A toy robot's circuit board is also its deck. This task covers its outline and mechanical holes; the circuit is laid out separately. Datum: centre of the dome that stands on it, x forward, y left, mm.
- Frame below: 3 mm screws at (29.5, ±26.5), (-15.5, ±26.5).
- Dome: flange 94.6 across, M3 at (0, ±42.2).
- Cell holder posts: M3 at (17.6, 5.8), (-17.6, -5.8).
- Motor leads, two of 1.2 each, rise at (-37, ±10); pins of 1.2 at (52.3, ±23.3), (52.3, ±28.3).
- Upright receiver board: 1.6 thick, x 50.2 to 51.8, foot 7.8 wide.
- Lamps: leads 2.54 apart at (81.7, 0) and (65.3, ±26.2), the outer two turned 5° outward.
- Three-pin switch, pitch 3, at (-51.3, 0); three-pin socket, pitch 2.5, at (-30.3, -21.5).
- 30 N backward on the nose.
- 30,000 a year.

The dome's flange asks for a round deck, so I start with a 96 mm disc, which shows 0.7 mm all round it. The lamps and the switch lie outside that disc. Rather than enlarge it, I let the board run out: a centre prong to x 88.5, two side prongs to x 74 and a tab at the back to x -54.5. The side prongs' roots also carry the motor pins.

FR4, 1.6 mm thick, is stiff enough to be the deck and takes the circuit as well. The centre prong is 7.6 mm wide at its tip, and 9.1 - 2 x 1 = 7.1 mm is left beside its lamp's holes, so 30 N on the nose makes only 30 / (7.1 x 1.6) = 2.6 MPa. A thin board pushed end-on buckles before it crushes. Even if it were only 7.6 mm wide all the way from the front frame screws, 59 mm behind the tip, it would take π² x 20000 x (7.6 x 1.6³ / 12) / (4 x 59²) = 37 N, with 20 GPa for FR4. The real board is wider, so it holds.

Screws get 3.2 mm holes, each pair of leads a 3.5 mm hole, the pins 1.3 mm and the soldered leads 1 mm. The receiver board drops through a slot 1.8 x 8.8 mm. The outline is routed, so its inner corners are rounded. Two 1.5 mm holes locate the board for tooling.

CAD program (CadQuery, mm):

```python
"""Main board."""

from math import cos, radians, sin
import cadquery as cq

PLAY = 0.2  # across the receiver board's thickness in its slot
CLEAR_D = 3.2
GEARBOX_X = 7
POST_AT = (22.5, 26.5)
BOARD_T, DECK_D = 1.6, 96
CENTRE_TIP, CENTRE_ROOT, SIDE_ROOT, SIDE_CORNER, SIDE_TIP = (88.5, 3.8), (56, 7.5), (52.5, 18.5), (69, 19.5), (74, 27.5)
TANGENT_ANGLE = 73  # where the side prongs' outer edges leave the disc
TAB_ROOT, TAB_END = (-46, 12.5), (-54.5, 7.5)
DOME_SCREW_Y = 42.2
LEAD_HOLE, LEAD_HOLE_D = (-37, 10), 3.5
TOOLING_HOLES, TOOLING_HOLE_D = [(58.5, -28), (-31.5, 28.5)], 1.5
MOTOR_PIN_X = 52.3
MOTOR_PIN_YS = (23.3, 28.3)
PIN_HOLE_D = 1.3
EMITTERS = [(81.7, 0, 0), (65.3, 26.2, 5), (65.3, -26.2, -5)]  # x, y, aim
LEAD_PITCH = 2.54
PAD_HOLE_D = 1
SWITCH_X = -51.3
SWITCH_PITCH = 3
SOCKET_AT = (-30.3, -21.5)
SOCKET_PITCH = 2.5
MAST_X = 50.2
MAST_FOOT = (7.8, 3.7)
SLOT_SIZE = (BOARD_T + PLAY, MAST_FOOT[0] + 1)
CELL_PITCH = 11.6
SPACER_AT = (17.6, CELL_PITCH / 2)


def polar(r, angle):
    return (r * cos(radians(angle)), r * sin(radians(angle)))


def pad_row(x, y, aim, pitch, count):
    """Pad holes in a row across the aim, centred on x, y."""
    steps = [polar((i - (count - 1) / 2) * pitch, aim + 90) for i in range(count)]
    return [(x + dx, y + dy) for dx, dy in steps]


FRAME_SCREWS = [(GEARBOX_X + a * POST_AT[0], b * POST_AT[1]) for a in (1, -1) for b in (1, -1)]
DOME_SCREWS = [(0, DOME_SCREW_Y), (0, -DOME_SCREW_Y)]
SPACERS = [SPACER_AT, (-SPACER_AT[0], -SPACER_AT[1])]
LEAD_HOLES = [LEAD_HOLE, (LEAD_HOLE[0], -LEAD_HOLE[1])]
MOTOR_PINS = [(MOTOR_PIN_X, way * y) for way in (1, -1) for y in MOTOR_PIN_YS]
PAD_HOLES = [
    *[point for x, y, aim in EMITTERS for point in pad_row(x, y, aim, LEAD_PITCH, 2)],
    *pad_row(SWITCH_X, 0, 0, SWITCH_PITCH, 3),
    *pad_row(*SOCKET_AT, 0, SOCKET_PITCH, 3),
]


def make_deck():
    """The routed deck, with the slot for the mast, which is the upright receiver board."""
    prongs = [CENTRE_TIP, CENTRE_ROOT, SIDE_ROOT, SIDE_CORNER, SIDE_TIP, polar(DECK_D / 2, TANGENT_ANGLE)]
    deck = cq.Workplane("XY").circle(DECK_D / 2).extrude(BOARD_T)
    for half in (prongs, [TAB_ROOT, TAB_END]):
        points = [*half, *[(x, -y) for x, y in reversed(half)]]
        deck = deck.union(cq.Workplane("XY").polyline(points).close().extrude(BOARD_T))
    deck = deck.edges("|Z").filter(lambda e: abs(e.Center().y) < DECK_D / 3).fillet(0.6)
    slot = (
        cq.Workplane("XY", origin=(MAST_X + BOARD_T / 2, 0, 0))
        .rect(*SLOT_SIZE)
        .extrude(BOARD_T)
        .edges("|Z")
        .fillet(0.5)
    )
    return deck.cut(slot)


def make_main_board():
    board = make_deck()
    for points, diameter in (
        ([*FRAME_SCREWS, *DOME_SCREWS, *SPACERS], CLEAR_D),
        (LEAD_HOLES, LEAD_HOLE_D),
        (TOOLING_HOLES, TOOLING_HOLE_D),
        (MOTOR_PINS, PIN_HOLE_D),
        (PAD_HOLES, PAD_HOLE_D),
    ):
        board = board.faces(">Z").workplane(origin=(0, 0, 0)).pushPoints(points).hole(diameter)
    return board


result = make_main_board()
```
